Inside our switchgear, a steel partition between two bays must stop well short of the live bus. A large insulating panel shields the bus, and your part bridges the space between panel and steel, so that the bays stay separated there too. The quantity is 800 a year.

Heights are from the cabinet's base; x = 0 is the partition's plane. The panel runs from 20 to 1,095 mm high. It must be held 60 mm from the partition's end flange, parallel to it. That flange is earthed, 3 mm thick and reaches to x = 35. It has two 6.6 mm holes at x = 21, at heights 150 and 1,040, for M6 bolts with nuts. On the panel side, only glue is allowed: no hole may pierce it. The shell is welded, so expect the flange to be a millimetre or so out. Bus voltage is up to 17 kV.

One face has to be glued and the opposite one bolted, 60 mm apart, with insulation between. A pultruded GRP channel does it as bought: its 60 mm width sets the distance, one flange is glued to the panel and the other bolted to the steel.

The channel is 35 mm deep, to match the steel flange, with 5 mm walls. Its web closes the space between the bays. The open side leaves 50 mm between the flanges for the bolts and a spanner.

It is sawn 1,075 mm long, the panel's full height. The only other work is two holes in the bolted flange, at 150 and 1,040 mm. They are 9 mm for M6 bolts, so the panel can shift 1.5 mm any way to suit the welded shell.

The part in OpenSCAD (millimetres):

```openscad
// Partition spacer. Sawn channel. It parts the bays where the steel ends, and holds the panel 60 from the partition's flange.
// Here y is the brief's x, counted from the partition's plane, and z is the height from the cabinet's base.
// x runs across the channel: the -x flange is glued to the panel, the +x flange bolted to the steel.

$fn = 96;

SPACER = [60, 35, 5];  // the channel between panel and partition: width, depth and wall
PANEL_Z = [20, 1095];
PANEL_BOLT_Z = [150, 595, 1040];
PARTITION_BOLT_X = 21;
PANEL_SLOT = [17, 9];
PARTITION_BOLTS = [for (i = [0 : 2 : len(PANEL_BOLT_Z) - 1]) [PARTITION_BOLT_X, PANEL_BOLT_Z[i]]];
eps = 0.01;

half = SPACER[0] / 2;
depth = SPACER[1];
wall = SPACER[2];

module channel() {
    difference() {
        translate([-half, 0]) square([2 * half, depth]);
        translate([wall - half, wall]) square([2 * (half - wall), depth - wall + eps]);
    }
}

difference() {
    translate([0, 0, PANEL_Z[0]])
        linear_extrude(PANEL_Z[1] - PANEL_Z[0])
            channel();

    // bolt holes in the +x flange
    for (bolt = PARTITION_BOLTS)
        translate([half - wall - eps, bolt[0], bolt[1]])
            rotate([90, 0, 90])
                cylinder(d = PANEL_SLOT[1], h = wall + 2 * eps);
}
```
